The undriven pivot of a swinging yoke on an ankle therapy machine, 400 a year.

- Datum: the outer face of the yoke's arm, which is 6 mm thick and has an M10 x 1 thread. A 5 mm locknut goes on inside.
- The frame's bearing eye, with its bush, lies 2 to 15 mm outside that face. The bush has a 14.08 mm bore and ends at 8 mm.
- The eye must be free to float 2 mm each way, since the widths of yoke and frame vary.
- A 4 mm pointer rod slides through the pivot along its axis.
- Fitted from outside with a 6 mm hexagon key.
- Load 300 N across the pin; it swings 90° slowly.

The pin is turned from 303, which cuts cleanly and doesn't rust against the bush. It is a shoulder screw: the M10 x 1 end passes through arm and nut, and the 13.95 mm journal seats on the arm's face.

The journal is 17 mm long up to a 20 mm head, so the eye has its 2 mm on either side. A 1.6 mm relief behind the shoulder lets it seat fully. That is also the weakest place, 8.6 mm across with a 4.2 mm bore. With the eye floated outward, 300 N acts 8.6 mm away and gives 2,580 / 59 mm³ = 44 MPa.

The bore leaves the pointer 0.2 mm of play. The key's socket is broached round that bore, 4 mm deep, so the rod passes through it too.

The model, in OpenSCAD:

```openscad
// Idle pin.

$fn = 96;
eps = 0.5;

TUBE_Y = 136;
EYE_W = 12;
YOKE_FLOAT = 2;
PIN_D = 14;
YOKE_Y = 127;
YOKE_T = 6;
POINTER_D = 4;

RUN = 0.05;

IDLE_HEAD = TUBE_Y + EYE_W / 2 + YOKE_FLOAT - YOKE_Y; // z runs outward from the arm's outer face; this side floats, and takes up the widths of yoke and frame
IDLE_RELIEF_D = 8.6;
IDLE_RELIEF_W = 1.6;
IDLE_PIN = [
    [8.6, -YOKE_T - 6],
    [10, -YOKE_T - 5.3],
    [10, -IDLE_RELIEF_W],
    [IDLE_RELIEF_D, -IDLE_RELIEF_W],
    [IDLE_RELIEF_D, 0],
    [PIN_D - RUN, 0],
    [PIN_D - RUN, IDLE_HEAD],
    [20, IDLE_HEAD],
    [20, IDLE_HEAD + 2.5],
    [19, IDLE_HEAD + 3]
];
IDLE_TOP = IDLE_HEAD + 3;
IDLE_SOCKET_D = 6;
IDLE_SOCKET_DEPTH = 6;
IDLE_BORE = POINTER_D + 0.2;

// A round piece from [diameter, z] steps, revolved about z.
module turned(steps) {
    rotate_extrude()
        polygon([for (s = steps) [s[0] / 2, s[1]]]);
}

// A drilled hole with its point, downward from z = 0.
module drill(d, depth) {
    turned([[0, -depth - 0.3 * d], [d, -depth], [d, eps], [0, eps]]);
}

module hexagon(across_flats) {
    circle(r = across_flats / 2 / cos(30), $fn = 6);
}

difference() {
    turned(concat(
        [[IDLE_BORE, -YOKE_T - 6]],
        IDLE_PIN,
        [[IDLE_BORE, IDLE_TOP]]
    ));

    translate([0, 0, IDLE_TOP])
        drill(IDLE_SOCKET_D, IDLE_SOCKET_DEPTH);

    translate([0, 0, IDLE_HEAD - 1])
        linear_extrude(5)
            hexagon(6 + RUN);
}
```
